This is the pin by which a user cranks the handwheel of a small rotary table. The handwheel is steel, 54.5 mm across. In its outer face, which is your datum, there is a plain 6 mm hole, drilled 11 mm deep at 21.5 mm radius.

In cutting the hand pushes with up to 40 N; allow 100 N at the very end for a shove. The pin is gripped between thumb and two fingers, often oily, at up to 120 turns a minute. It must never work loose, and nobody will need to take it out. One goes on each table, so 1,500 a year.

For thumb and two fingers I make the grip 7.5 mm in diameter and 29.5 mm long, with a 2.5 mm radius at the tip so that it doesn't dig into the palm.

Since it never comes out, a press fit is the cheapest hold: no thread to loosen and no extra piece. The stem is straight-knurled to 6.15 mm for the 6 mm hole and 8 mm long, which leaves 3 mm below it for trapped air and chips. A 0.5 mm chamfer leads it in, and the step up to 7.5 mm seats on the handwheel's face and sets the depth.

The knurl is that much larger than the hole because a 6 mm drill can cut up to about 0.1 mm over size. A knurl of 6.03 mm would then be 0.07 mm too small to bite; one of 6.15 mm still bites by 0.05 mm in so wide a hole.

The stem is the weak section. A 100 N shove at the tip gives 100 × 29.5 = 2,950 N mm. At the roots of a knurl of 0.6 mm pitch the stem is only about 5.5 mm thick, so that makes about 181 MPa, which free-cutting steel bears. The pin is turned complete from bar.

The model, in FreeCAD:

```python
"""Long handle."""

import FreeCAD as App
import Part
from FreeCAD import Vector

PRESS = 0.15  # knurl over the hole's 6 mm, as a drill can cut 0.1 over size
EDGE = 0.5  # chamfer at the stem's end
HANDLE_D = 7.5
LONG_HANDLE = 29.5
LONG_TIP = 2.5
STEM_D = 6
STEM_L = 8


def rims(part, *places):
    """The circular edges at these (diameter, z)."""
    circles = [e for e in part.Edges if isinstance(e.Curve, Part.Circle)]
    return [e for e in circles for d, z in places if abs(2 * e.Curve.Radius - d) + abs(e.Curve.Center.z - z) < 1e-3]


length = LONG_HANDLE
tip = LONG_TIP

pin = Part.makeCylinder(HANDLE_D / 2, length)
stem = Part.makeCylinder((STEM_D + PRESS) / 2, STEM_L, Vector(0, 0, -STEM_L))
pin = pin.fuse(stem).removeSplitter()
pin = pin.makeFillet(tip, rims(pin, (HANDLE_D, length)))
pin = pin.makeChamfer(EDGE, rims(pin, (STEM_D + PRESS, -STEM_L)))

result = pin
Part.show(result)
```
